This is the main beam of a take-out robot on a moulding press. A carriage runs along its top. Datum: x = 0 at the cabinet's mounting face, y = 0 in the beam's middle, z = 0 at the rails' seat.

- Held from below between x = 92 and 352 only; free beyond that
- Two rails at y = ±57, x = 117 to 2047, M4 every 60 mm, on welded bars 4 mm high
- Rack on a like bar, x = 234 to 1911, M4 every 120 mm at y = -3, and one plain 4 mm hole for its spring pin at x = 1072.7, y = -3
- Buffer brackets on top: M8 at x = 189 and 2013, y = 8 and 28
- Transport lock: M8 at x = 1152, y = 26
- Cable tray on the -y side: M5 at x = 230 and 935, z = -66 and -49
- A 9.5 mm end flange at x = 0; a sheet cap at x = 2050
- Worst load at x = 1900: 1.5 kN down with 1 kN m about x
- 400 a year

The load both bends and twists a long free end, so the section must be closed. I use steel tube, 152.4 x 82.55 x 6.35 mm, sawn to 2040 mm.

With 1.5 kN acting 1.55 m beyond the support, bending is 2.3 kN m / 74 cm³ = 31 MPa. Strength is no issue; stiffness is. The end dips about 3.3 mm at this peak, which only occurs while the lift accelerates.

The width carries both rail bars, which reach out to 68.5 mm from the middle. The wall gives the M4 screws 6.35 mm of thread, and the 4 mm bars above bring that to over 10 mm. Those threads are drilled through bar and wall together after welding, so they cannot miss each other. The M5 and M8 threads are cut straight into the wall, so nothing has to be reached inside the tube.

At the free end, two countersunk M4 holes in each side hold the cap without heads that stand out.

The model, in FreeCAD:

```python
"""Traverse beam."""

import math
import FreeCAD as App
import Part
from FreeCAD import Vector

X, Y, Z = Vector(1, 0, 0), Vector(0, 1, 0), Vector(0, 0, 1)
CLEAR = {3: 3.4, 4: 4.5, 5: 5.5, 6: 6.6, 8: 9, 12: 13.5, 16: 18}
RAIL_PITCH = 60
SEAT_H = 4
MODULE = 1.5
TEETH = 22
TOOTH_PITCH, PINION_R = math.pi * MODULE, MODULE * TEETH / 2
RACK_BAR = 15.7
RACK_SCREW_PITCH = 120
RACK_SCREW_IN = 6.2
RACK_BACK = RACK_BAR - MODULE  # pitch line to the rack's back
SEAT_Z = 640
BEAM_END, BEAM_W, BEAM_H, BEAM_WALL, BEAM_R = 2050, 152.4, 82.55, 6.35, 9.5
BEAM_MID = -SEAT_H - BEAM_H / 2
END_FLANGE_T = 9.53
CAP_SCREW_IN = 12
CAP_SCREW_GAP = 28
X_RAIL_L, X_RAIL_MID, X_RAIL_GAP = 1930, 1082, 114
X_PINION = (1108, -27.5)
X_RACK_TEETH, X_RACK_BEFORE = 356, 185  # teeth in all, and before the pinion
X_RACK_AT = App.Placement(
    Vector(X_PINION[0] - (X_RACK_BEFORE + 0.5) * TOOTH_PITCH, X_PINION[1] + PINION_R, 0),
    App.Rotation(),
)
X_BUFFER_TIPS, X_BUFFER_Y = (179, 2023), 18
BUFFER_L = 15
BRACKET_FOOT = 7
BRACKET_HOLES = [(-25, y, BRACKET_FOOT) for y in (-10, 10)]
X_LOCK = (44, 26)
TRAY_X, TRAY_Z = 168, 552
HANGERS_X = (62, 767)
HANGER_SCREWS_Z = (22, 39)


def bore(points, out, d, depth):
    """Holes into the face that looks along out."""
    return [Part.makeCylinder(d / 2, depth, Vector(*p), out * -1) for p in points]


def clear(points, out, m, depth):
    return bore(points, out, CLEAR[m], depth)


def countersink(points, out, m, depth):
    """For ISO 10642 heads."""
    heads = [
        Part.makeCone(1.12 * m, CLEAR[m] / 2, 1.12 * m - CLEAR[m] / 2, Vector(*p), out * -1)
        for p in points
    ]
    return clear(points, out, m, depth) + heads


def rounded_bar(start, w, h, r, length):
    """A bar along X with rounded long edges, centred on its start point."""
    bar = Part.makeBox(length, w, h, start - Vector(0, w / 2, h / 2))
    return bar.makeFillet(r, [e for e in bar.Edges if e.BoundBox.XLength > length / 2])


def tube(start, w, h, wall, r, length):
    outside = rounded_bar(start, w, h, r, length)
    return outside.cut(rounded_bar(start, w - 2 * wall, h - 2 * wall, r - wall, length))


def moved(place, points):
    """Points of a piece, as they lie when it is put in its place."""
    return [place.multVec(Vector(*p)) for p in points]


def rail_holes(length, middle=0):
    count = int((length - 12) // RAIL_PITCH) + 1
    return [middle + (k - (count - 1) / 2) * RAIL_PITCH for k in range(count)]


def rack_holes(teeth, side, z=RACK_BAR):
    """Screws, and the one pin, of a rack whose back lies on that side of its pitch line."""
    length, y = teeth * TOOTH_PITCH, side * (RACK_BACK - RACK_SCREW_IN)
    count = int((length - 24) // RACK_SCREW_PITCH) + 1
    screws = [(length / 2 + (k - (count - 1) / 2) * RACK_SCREW_PITCH, y, z) for k in range(count)]
    return screws, [(screws[count // 2][0] - RACK_SCREW_PITCH / 2, y, z)]


X_BRACKETS = [
    App.Placement(Vector(X_BUFFER_TIPS[0] - BUFFER_L, X_BUFFER_Y, -SEAT_H), App.Rotation(Z, 180)),
    App.Placement(Vector(X_BUFFER_TIPS[1] + BUFFER_L, X_BUFFER_Y, -SEAT_H), App.Rotation()),
]
X_CAP_SCREWS = {s: [(BEAM_END - CAP_SCREW_IN, s * BEAM_W / 2, BEAM_MID + z * CAP_SCREW_GAP / 2) for z in (-1, 1)] for s in (-1, 1)}
HANGER_SCREWS = [(x, z) for x in HANGERS_X for z in HANGER_SCREWS_Z]

beam = tube(X * END_FLANGE_T + Z * BEAM_MID, BEAM_W, BEAM_H, BEAM_WALL, BEAM_R, BEAM_END - END_FLANGE_T)
holes = bore([(x, s * X_RAIL_GAP / 2, -SEAT_H) for x in rail_holes(X_RAIL_L, X_RAIL_MID) for s in (-1, 1)], Z, 4, BEAM_WALL)
holes += bore(moved(X_RACK_AT, sum(rack_holes(X_RACK_TEETH, 1, -SEAT_H), [])), Z, 4, BEAM_WALL)
holes += bore([p - Z * BRACKET_FOOT for place in X_BRACKETS for p in moved(place, BRACKET_HOLES)], Z, 8, BEAM_WALL)
holes += bore([(X_PINION[0] + X_LOCK[0], X_LOCK[1], -SEAT_H)], Z, 8, BEAM_WALL)
holes += bore([(TRAY_X + x, -BEAM_W / 2, TRAY_Z + z - SEAT_Z) for x, z in HANGER_SCREWS], Y * -1, 5, BEAM_WALL)
for side, points in X_CAP_SCREWS.items():
    holes += countersink(points, Y * side, 4, BEAM_WALL)

result = beam.cut(holes).removeSplitter()
Part.show(result)
```
